- Fixed sleeve of a vacuum pump's last stage: with a spinning skirt inside, it must push gas down against 700 Pa.
- Datum: top of the base's spigot, on which it rests. Heights in mm, up positive.
- Skirt: 68 across, -18 to 22, 69,000 rpm clockwise from above. It grows 0.07 in radius and may swing 0.1.
- Lowest blade row: 83 across, 25 to 28, running gap 0.75.
- Base: 76 bore from -19 to 0, which centres the sleeve; the gas leaves below it.
- Casing: 92 bore, from 0 up.
- On top: two half-ring blade sheets, together a ring 88.7 across, undersides at 28.75, clamped by a spacer. The spacer's lip, 89 bore, hangs down to 27.75.
- Gas creeping up outside the sleeve must be led back in.
- 600 pumps a year, one sleeve each.

The running gap comes first. Growth and swing use 0.17 mm, so I bore the sleeve to 68.6 mm: 0.3 mm of gap at rest and 0.13 mm at worst, before run-out and heat. The bore and the 75.98 mm register that centres it are turned in one chucking, from 6061-T6.

Eight right-handed grooves are chased like a thread of 64 mm lead, so a clockwise skirt drives gas down. They are 5 mm wide along the axis with 3 mm lands, and taper from 2.5 mm deep at the top to 0.5 mm at the outlet. Each is 140 mm long along its spiral, where the skirt moves at 236 m/s. With the gap added, the ideal pressure rise is 6 × 0.000018 × 236 × 0.14 / (0.0028 × 0.0008), about 1,600 Pa. That leaves room for leakage and slip above the 700 Pa asked; a test must confirm it.

Above the grooves the bore opens to 84.5 mm round the blades. A 2.5 mm hole there takes creeping gas back in.

CAD program (FreeCAD, mm):

```python
"""Drag stator. Its lower end is z = 0, 18 mm below the top of the base's spigot, which is at 64 in the pump's heights."""

import math
import FreeCAD as App
import Part
from FreeCAD import Vector

EDGE = 0.5  # usual chamfer
SLIP, REGISTER = 0.05, 0.02  # come off a spigot, and off one that sets the drag gap
BASE_TOP = 57
STACK_D, SPIGOT_H = 92, 7
WELL_D = 76
ROTOR_TOP = 138
TIP_D = 83
INLET_ROW = (7, 40, 48, 30)
UPPER_ROW, MIDDLE_ROW, LOWER_ROW = (4.5, 30, 54, 30), (3, 25, 58, 27), (3, 20, 64, 24)
UPPER_STATOR, LOWER_STATOR = (4.5, 35, 52, 28), (3, 20, 62, 28)
ROWS = [INLET_ROW, UPPER_ROW, MIDDLE_ROW] + 3 * [LOWER_ROW]
STATORS = 2 * [UPPER_STATOR] + 3 * [LOWER_STATOR]
GAP, NEST_D, NEST_H = 0.75, 89, 1.5
SKIRT_D = 68
DRAG_Z, DRAG_L, DRAG_GAP = 46, 40, 0.3
DRAG_STARTS, DRAG_LEAD, DRAG_WIDE = 8, 64, 5
DRAG_INLET, DRAG_OUTLET = 2.5, 0.5  # depths of the grooves
BLEED_D, BLEED_UP = 2.5, 2.5  # returns gas that creeps up outside the stack
STACK_Z = BASE_TOP + SPIGOT_H
ROW_Z = [ROTOR_TOP - sum(r[0] for r in ROWS[:i + 1] + STATORS[:i]) - 2 * GAP * i for i in range(len(ROWS))]
STATOR_Z = [z - GAP - stator[0] for z, stator in zip(ROW_Z, STATORS)]
SHROUD_D, DRAG_BORE = TIP_D + 2 * GAP, SKIRT_D + 2 * DRAG_GAP


def above(datum, *corners):
    """Corners (diameter, height in the pump, chamfer if any), measured from a piece's own end face."""
    return [(d, z - datum, *size) for d, z, *size in corners]


def turned(corners):
    """The revolve of corners (diameter, z, chamfer if any)."""
    points = [Vector(c[0] / 2, 0, c[1]) for c in corners]
    outline = []
    for i, (point, corner) in enumerate(zip(points, corners)):
        if len(corner) == 3:
            for neighbour in (points[i - 1], points[(i + 1) % len(points)]):
                outline.append(point + (neighbour - point).normalize() * corner[2])
        else:
            outline.append(point)
    half = Part.Face(Part.makePolygon(outline + outline[:1]))
    return half.revolve(Vector(0, 0, 0), Vector(0, 0, 1), 360)


DRAG_OUTSIDE = above(DRAG_Z, (WELL_D - REGISTER, DRAG_Z, EDGE), (WELL_D - REGISTER, STACK_Z), (STACK_D - 4 * SLIP, STACK_Z, EDGE),
                     (STACK_D - 4 * SLIP, STATOR_Z[-1] - NEST_H), (NEST_D - 2 * SLIP, STATOR_Z[-1] - NEST_H), (NEST_D - 2 * SLIP, STATOR_Z[-1], 0.2))
DRAG_INSIDE = above(DRAG_Z, (DRAG_BORE, DRAG_Z), (DRAG_BORE, DRAG_Z + DRAG_L), (SHROUD_D, DRAG_Z + DRAG_L), (SHROUD_D, STATOR_Z[-1]))
DRAG_TAPER = (DRAG_INLET - DRAG_OUTLET) / DRAG_L


def drag_groove():  # right-handed, and shallower toward the outlet
    floor, cone = DRAG_BORE / 2 + DRAG_OUTLET - DRAG_WIDE * DRAG_TAPER, math.atan(DRAG_TAPER)
    # the last argument has pitch and height measured along the axis
    helix = Part.makeHelix(DRAG_LEAD, DRAG_L + 2 * DRAG_WIDE, floor, math.degrees(cone), False, True)
    helix.translate(Vector(0, 0, -DRAG_WIDE))
    inner, low, high = floor - DRAG_INLET - 1, -1.5 * DRAG_WIDE, -0.5 * DRAG_WIDE
    profile = Part.makePolygon([Vector(inner, 0, low), Vector(floor, 0, low), Vector(floor, 0, high),
                                Vector(inner, 0, high), Vector(inner, 0, low)])
    return Part.Wire(helix.Edges).makePipeShell([profile], True, True)


sleeve = turned(DRAG_OUTSIDE + DRAG_INSIDE[::-1])
groove = drag_groove()
sleeve = sleeve.cut([groove.rotated(Vector(0, 0, 0), Vector(0, 0, 1), i * 360 / DRAG_STARTS) for i in range(DRAG_STARTS)])
sleeve = sleeve.cut(Part.makeCylinder(BLEED_D / 2, STACK_D, Vector(0, 0, DRAG_L + BLEED_UP), Vector(0, -1, 0)))

result = sleeve.removeSplitter()
Part.show(result)
```
